The running surface of a 41 mm self-rolling cat ball has to grip hard floors quietly, soften drops from 0.8 m and hide the glued joint of the hard shell at the equator. It covers a sphere of radius 19.3 mm from the far pole up to Z 5.1 above the centre, where another soft cover begins, and can use the lower half of a groove in the shell that is 2.4 wide, centred on Z 5.1, with its floor at radius 17.5 and two 2.0 mm keys at ±X. It goes on from the far pole over the finished shell, which is primed and coated with silicone adhesive from the equator up past the groove; the adhesive also bonds the seam between the two covers. The yearly need is 200,000.

Grip, quiet and a cushion for drops all point to silicone, 1.2 mm thick. It is compression-moulded in three plates parted at the equator, then blown off its core.

The skin is one piece from the pole to past the equator, so no seam lies where the ball rolls. To go on, its bead at radius 17.2 must pass the shell's 19.3, a stretch of 12%, which silicone takes easily. The bead then drops into the groove and stays 0.3 mm stretched. It only places the edge: a claw that stretches it by the same 12% could pull it out again, so the adhesive must bond the edge down all round, or a cat could peel the skin off and swallow it. Gaps in the bead fit the two keys and fix the skin's angle.

The tread is 52 flutes along the meridians, 0.4 mm deep with round ends, which leaves 0.8 mm of skin under them. Shallower flutes, 0.25 mm deep, fade out on the far shoulder, and the pole is plain. At the seam the outer edge is broken by 0.12 mm.

The part in FreeCAD (millimetres):

```python
"""Tread skin."""

import math
import FreeCAD as App
import Part
from FreeCAD import Vector

BALL_R = 20.5
DRAFT = 1.0
ROOT_R = 0.4
SKIN = 1.2
LATCH_PLAY = 0.15
SEAM_Z, SEAM_BREAK = 5.1, 0.12
FLUTES = 52
FLUTE_DEPTH, FLUTE_SPAN = 0.4, 9.5  # the span is in degrees to each side of the equator
FLUTE_ROOT_R, FLUTE_CREST_R, FLUTE_FLANK = 1.3, 0.9, 35
FADE_DEPTH, FADE_R, FADE_RAMP, FADE_END = 0.25, 2.4, 20, 30  # shoulder flutes, which run out at that latitude
GROOVE_R, GROOVE_W, GROOVE_DRAFT, GROOVE_KEY_W = 17.5, 2.4, 5, 2.0  # under the seam; it takes the beads of both skins
BEAD_GRIP = 0.3  # the beads are stretched into the groove
SHELL_R = BALL_R - SKIN

ORIGIN = Vector(0, 0, 0)
X, Y, Z = Vector(1, 0, 0), Vector(0, 1, 0), Vector(0, 0, 1)


def polar(r, angle):
    return r * math.cos(math.radians(angle)), r * math.sin(math.radians(angle))


def leg(radius, other):
    """The second coordinate of a point on a circle."""
    return math.sqrt(radius**2 - other**2)


def lean(height, angle=DRAFT):
    return height * math.tan(math.radians(angle))


def arc(points):
    return Part.Arc(*points).toShape()


def meridian(start, end):
    """An arc about the ball's centre."""
    return arc([start, (start + end).normalize() * start.Length, end])


def face(*parts):
    """A face inside edges and polygons that follow one another."""
    return Part.Face(Part.Wire([edge for part in parts for edge in part.Edges]))


def middle_flute():
    """One flute of the middle band: a wave in section, with round ends."""
    root = Vector(BALL_R - FLUTE_DEPTH + FLUTE_ROOT_R, 0, 0)
    crest = root + Vector(*polar(FLUTE_ROOT_R + FLUTE_CREST_R, 180 - FLUTE_FLANK))
    hollow = [root + Vector(*polar(FLUTE_ROOT_R, 180 - a)) for a in (0, FLUTE_FLANK / 2, FLUTE_FLANK)]
    flank = [crest + Vector(*polar(FLUTE_CREST_R, -a)) for a in (FLUTE_FLANK, FLUTE_FLANK / 2, 5)]
    far_flank = [Vector(p.x, -p.y, 0) for p in flank]
    top, half_w = BALL_R + 1, flank[-1].y
    half = face(
        arc(hollow),
        arc(flank),
        Part.makePolygon([flank[-1], Vector(top, half_w, 0), Vector(top, 0, 0), hollow[0]]),
    )
    section = face(
        arc([far_flank[0], hollow[0], flank[0]]),
        arc(flank),
        Part.makePolygon([flank[-1], Vector(top, half_w, 0), Vector(top, -half_w, 0), far_flank[-1]]),
        arc(far_flank),
    )
    band = section.rotated(ORIGIN, Y, -FLUTE_SPAN).revolve(ORIGIN, Y, 2 * FLUTE_SPAN)
    end = half.revolve(ORIGIN, X, 180).rotated(ORIGIN, Y, -FLUTE_SPAN)
    return band.fuse([end, end.rotated(ORIGIN, X, 180)])


def shoulder_flute():
    """One shallow flute, deepest near the seam's latitude, that rises out of the sphere toward the pole; this skin has it turned over, on the far shoulder."""
    start = math.degrees(math.asin(SEAM_Z / BALL_R))
    root, cos = BALL_R - FADE_DEPTH, math.cos(math.radians(FADE_END - start))
    behind = (BALL_R**2 - root**2) / (2 * (root - BALL_R * cos))
    half_w, top = 1.1, BALL_R + 0.5  # the sides stay clear of the ball
    side = root + FADE_R - leg(FADE_R, half_w)
    section = face(
        arc([Vector(side, -half_w, 0), Vector(root, 0, 0), Vector(side, half_w, 0)]),
        Part.makePolygon([
            Vector(side, half_w, 0),
            Vector(top, half_w, 0),
            Vector(top, -half_w, 0),
            Vector(side, -half_w, 0),
        ]),
    )
    flute = section.revolve(Vector(-behind, 0, 0), Vector(0, -1, 0), FADE_END - start)
    above_ramp = Part.makeBox(20, 20, 20, Vector(-10, -10, 0))
    above_ramp.Placement = App.Placement(Vector(BALL_R, 0, SEAM_BREAK), App.Rotation(Y, 90 - FADE_RAMP))
    return flute.common(above_ramp).rotated(ORIGIN, Y, -start)


def skin_bead(grip, play):
    """This skin's share of the groove: what lies under the seam, parted by two keys that line the skins' flutes up."""
    floor_r, key_w = GROOVE_R - grip, GROOVE_KEY_W / 2 + play
    floor_w, shell_w = (GROOVE_W / 2 + lean(r - GROOVE_R, GROOVE_DRAFT) for r in (floor_r, SHELL_R))
    corner_r = ROOT_R / 2 + grip
    centre = Vector(floor_r + corner_r, 0, SEAM_Z - floor_w + lean(corner_r, 45 - GROOVE_DRAFT / 2))
    corner = []
    for angle in (180, 225 - GROOVE_DRAFT / 2, 270 - GROOVE_DRAFT):
        x, z = polar(corner_r, angle)
        corner.append(centre + Vector(x, 0, z))
    section = face(
        arc(corner),
        Part.makePolygon([
            corner[-1],
            Vector(SHELL_R, 0, SEAM_Z - shell_w),
            Vector(SHELL_R, 0, SEAM_Z),
            Vector(floor_r, 0, SEAM_Z),
            corner[0],
        ]),
    )
    bead = section.revolve(ORIGIN, Z, 360)

    middle_w, end_w = key_w + lean(GROOVE_R), key_w - lean(GROOVE_R)
    outline = [
        (0, -middle_w),
        (2 * GROOVE_R, -end_w),
        (2 * GROOVE_R, end_w),
        (0, middle_w),
        (-2 * GROOVE_R, end_w),
        (-2 * GROOVE_R, -end_w),
    ]
    points = [Vector(x, y, SEAM_Z - GROOVE_W) for x, y in outline]
    keys = Part.Face(Part.makePolygon(points + points[:1])).extrude(Vector(0, 0, 2 * GROOVE_W))
    return bead.cut(keys)


edge_z = SEAM_Z - SEAM_BREAK
outside = [Vector(0, 0, -BALL_R), Vector(leg(BALL_R, edge_z), 0, edge_z)]  # the far pole is plain
inside = [Vector(0, 0, -SHELL_R), Vector(leg(SHELL_R, SEAM_Z), 0, SEAM_Z)]
profile = face(
    meridian(*outside),
    Part.makePolygon([outside[1], Vector(leg(BALL_R, SEAM_Z) - SEAM_BREAK, 0, SEAM_Z), inside[1]]),
    meridian(*inside),
    Part.makePolygon([inside[0], outside[0]]),
)
skin = profile.revolve(ORIGIN, Z, 360)
skin = skin.fuse(skin_bead(BEAD_GRIP, LATCH_PLAY).Solids).removeSplitter()

flutes = [middle_flute(), shoulder_flute().rotated(ORIGIN, X, 180)]
skin = skin.cut([
    flute.rotated(ORIGIN, Z, (i + 0.5) * 360 / FLUTES)
    for i in range(FLUTES)
    for flute in flutes
])

result = skin
Part.show(result)
```
